Last wheel of a small robot's reducer. It turns the spindle that drives the wheels, and stops the swivelling carrier from dropping out when the robot is lifted. Heights are from the spindle's shoulder.
- Spindle: steel, 2 mm across above a 3 mm shoulder at 0.
- Spindle's lower pinion: pressed on, top at −11.3 mm, 0.2 mm under the carrier's roof. The carrier hangs on it when lifted.
- Driving pinion: acetal, 12 teeth, module 0.5, 20°, profile shift +0.3, 12.5 mm away; teeth from −0.4 to 2.6 mm.
- Above that pinion, from 2.6 to 4.6 mm, its own wheel reaches to 2.65 mm from the spindle's axis.
- Reducer cover: face at 4.9 mm.
- Carrier's neck: 7.7 mm across, ends at −0.2 mm, hangs with 0.2 N when lifted. A fixed sleeve round it, 11.1 mm across, ends at −0.3 mm.
- Torque 14 mN m running, 54 mN m stalled; 235 rpm.
- 50,000 a year.

The pinion is acetal, so I mould this wheel in nylon: unlike plastics wear each other less. The centres leave 38 teeth for it, with a shift of −0.3 to match the pinion. The toothed disc is 2 mm thick and 19.7 mm across, so it covers the fixed sleeve round the carrier's neck. When the robot is lifted, the carrier hangs on the spindle's lower pinion and draws the spindle down 0.3 mm, until the disc lands on the sleeve; the press fit carries the 0.2 N. On the floor the disc is drawn 0.2 mm above the neck, but can sink onto it with the spindle's own weight, about 0.02 N, which is too little to matter.

Two millimetres of nylon would be a short grip on a 2 mm spindle at 54 mN m, so a hub makes the bore 4.4 mm long, of which 4.1 mm grips beyond the lead-in. The hub is 4.6 mm across because the neighbouring wheel comes within 2.65 mm of the axis; that leaves 0.35 mm. It ends 0.5 mm under the cover.

The bore is 1.94 mm, a press fit of 0.06 mm, and the gear is pushed down to the spindle's shoulder, which sets its height. Whether the seat holds at stall is to be tested.

The part in CadQuery (millimetres):

```python
"""Spindle gear."""

import math
import cadquery as cq

SHAFT_D = 2
PRESS_FIT = 0.06
PRESS_BORE = SHAFT_D - PRESS_FIT
MODULE = 0.5
SMALL_TEETH = 12
LARGE_TEETH = 38
SHIFT = 0.3
BACKLASH = 0.1
GEAR_T = 2
SPINDLE_HUB_L = 4.4


def involute(angle):
    return math.tan(angle) - angle


def half_tooth(teeth, shift, r, backlash):
    """Half the angle that a 20 degree involute tooth fills at radius r."""
    pressure, pitch_r = math.radians(20), MODULE * teeth / 2
    thick = MODULE * (math.pi / 2 + 2 * shift * math.tan(pressure)) - backlash
    return thick / (2 * pitch_r) + involute(pressure) - involute(math.acos(min(pitch_r * math.cos(pressure) / r, 1)))


def gear_outline(teeth):
    """A wheel has a tooth on the y axis, a pinion a gap."""
    shift, start = (SHIFT, math.pi / teeth) if teeth == SMALL_TEETH else (-SHIFT, math.pi / 2)
    tip, root = (MODULE * (teeth / 2 + shift + height) for height in (1, -1.25))
    radii = [root + (tip - root) * share for share in (0, 0.15, 0.3, 0.5, 0.75, 1)]
    flanks = []
    for k in range(teeth):
        for side, order in ((-1, radii), (1, radii[::-1])):
            angles = [start + 2 * math.pi * k / teeth + side * half_tooth(teeth, shift, r, BACKLASH / 2) for r in order]
            flanks.append([(r * math.cos(a), r * math.sin(a)) for r, a in zip(order, angles)])
    outline = cq.Workplane("XY").moveTo(*flanks[0][0])
    for flank, following in zip(flanks, flanks[1:] + flanks[:1]):
        outline = outline.spline(flank[1:], includeCurrent=True)
        outline = outline.radiusArc(following[0], -math.hypot(*flank[-1]))
    return outline.close()


gear = gear_outline(LARGE_TEETH).extrude(GEAR_T)
hub = cq.Workplane("XY", origin=(0, 0, GEAR_T)).circle(4.6 / 2).extrude(SPINDLE_HUB_L - GEAR_T, taper=1)

result = (
    gear.union(hub)
    .faces(">Z")
    .workplane(origin=(0, 0, SPINDLE_HUB_L))
    .hole(PRESS_BORE)
    .faces("<Z")
    .edges(cq.selectors.RadiusNthSelector(0))
    .chamfer(0.3)
)
```
